Wanted: a lid for the housing of a gas detector on a robot's mast, 50 a year.

The housing is a 94 mm aluminium tube. Its upper shoulder is the datum. Above the shoulder stands an M88 × 2 male thread from 3 to 14 mm, where the housing ends. Twelve air holes, 5 mm across, are drilled round the tube with their centres 7 mm below the shoulder.

- Keep falling rain out of the air holes, up to a slant of 45°, without closing them.
- Close the top of the housing.
- Come off without special tools, so that the detector can be serviced.
- Survive knocks from branches and pipes, hose spray and the heat near a fire.
- The next mast's head leaves 170 mm of room round the axis.

The lid has to be an umbrella as well as a stopper. At 118 mm across it overhangs the tube by 12 mm. The lowest edge of an air hole is 9.5 mm below the brim, so rain must slant by more than 49° to reach it, and nothing covers the holes themselves. That holds for drops in flight. Water that runs down the rim would creep in along a flat underside, 11 mm to the tube, and down over the holes, above all when the robot stands on a slope. So a drip groove runs all round the underside, 6 mm wide and 3 mm deep, on a mean diameter of 106 mm. A hanging drop grows to about 5 mm across before it falls, and could bridge a groove of 3 mm. From the groove's outer edge, 9 mm out from the tube, drops fall past the holes on slopes up to 43°. The lip outside the groove is 3 mm thick and only 3 mm high, too stubby for a knock to fold.

I turn it from one 6061 bar, so the closed top has no joint that could leak. A female M88 × 2 thread, 15 mm deep, takes the housing's whole thread and lets the brim seat on the shoulder. Behind it the bore is 86 mm and ends under a 6 mm roof.

The 15 mm rim is thick enough to take knocks and gives the hand a good grip. The lid is 42 mm high overall. The outer edges are chamfered by 1 mm, and the piece is powder-coated with its thread masked, since a coat of 0.08 mm on the flanks would jam it.

The model, in build123d:

```python
"""Rain cap."""

import math
from build123d import *

RAIN_CAP_OUT, RAIN_CAP_IN = [(118, 0, 42)], [(88, 0, 15), (86, 15, 36)]
DRIP_GROOVE = (53, 6, 3)  # mean radius, width, depth; too wide for a hanging drop to bridge


def rounded(corners):
    """A polygon of corners (x, y) or (x, y, radius)."""
    points, runs = [Vector(c[0], c[1]) for c in corners], []
    for k, corner in enumerate(corners):
        p = points[k]
        if len(corner) == 2:
            runs.append((p,))
            continue
        a, b = (points[k - 1] - p).normalized(), (points[(k + 1) % len(points)] - p).normalized()
        half, r = math.acos(a.dot(b)) / 2, corner[2]
        runs.append((p + a * (r / math.tan(half)), p + (a + b).normalized() * (r / math.sin(half) - r), p + b * (r / math.tan(half))))
    edges = []
    for run, following in zip(runs, runs[1:] + runs[:1]):
        edges += [Edge.make_three_point_arc(*run)] if len(run) == 3 else []
        edges.append(Edge.make_line(run[-1], following[0]))
    face = Face(Wire(edges))
    return face if face.normal_at().Z > 0 else -face


def flank(steps, sign, edge, walls):
    """One side of a turned section, with a chamfer on each corner that looks toward an end."""
    points = []
    for step in steps:
        points += [p for p in ((step[0] / 2, step[1]), ((step[3] if len(step) > 3 else step[0]) / 2, step[2])) if p not in points]
    ends = [(points[0][0] - sign * walls[0], points[0][1]), *points, (points[-1][0] - sign * walls[1], points[-1][1])]
    out = []
    for k, (before, (r, z), after) in enumerate(zip(ends, points, ends[2:])):
        c = min(edge, 0.35 * math.dist(before, (r, z)), 0.35 * math.dist(after, (r, z)))
        if c > 0.2 and before[1] == z and after[0] == r and all(sign * (r - p[0]) > 0 for p in points[:k]):
            out += [(r - sign * c, z), (r, z + c)]
        elif c > 0.2 and after[1] == z and before[0] == r and all(sign * (r - p[0]) > 0 for p in points[k + 1:]):
            out += [(r, z - c), (r - sign * c, z)]
        else:
            out.append((r, z))
    return out


def turned(outside, inside=0, edge=0.6):
    """The half section of a turned piece. inside: its steps, or one bore right through."""
    low, high = outside[0][1], outside[-1][2]
    if not inside:
        return Plane.XZ * rounded([(0, low), *flank(outside, 1, edge, (9, 9)), (0, high)])
    inside = inside if isinstance(inside, list) else [(inside, low, high)]
    last = lambda steps: steps[-1][3] if len(steps[-1]) > 3 else steps[-1][0]
    walls = (outside[0][0] - inside[0][0]) / 2, (last(outside) - last(inside)) / 2
    floor = [(0, high), (0, inside[-1][2])] if inside[-1][2] < high else []
    return Plane.XZ * rounded(flank(outside, 1, edge, walls) + floor + flank(inside, -1, edge, (walls[0], 0 if floor else walls[1]))[::-1])


def bore(holes):
    """Cuts drilled and tapped holes from the piece in hand; blind ones end in the drill's point."""
    tools = []
    for h in holes:
        core, deep = (h.d - h.pitch) / 2, h.depth + 3 * h.pitch
        end = [(0, h.depth)] if h.through else [(core, h.depth), (core, deep)] * bool(h.pitch) + [(0, deep + 0.6 * core)]
        tools.append(Plane(h.at, z_dir=h.along) * Solid.revolve(Plane.XZ * rounded([(0, 0), (h.d / 2, 0), (h.d / 2, h.depth), *end]), 360, Axis.Z))
    if tools:
        add(tools, mode=Mode.SUBTRACT)


outside = RAIN_CAP_OUT
inside = RAIN_CAP_IN
holes = ()
edge = 1

with BuildPart() as piece:
    revolve(turned(outside, inside, edge), Axis.Z)
    r, wide, deep = DRIP_GROOVE
    revolve(turned([(2 * r + wide, 0, deep)], 2 * r - wide, 0), Axis.Z, mode=Mode.SUBTRACT)
    bore(holes)

result = piece.part
```
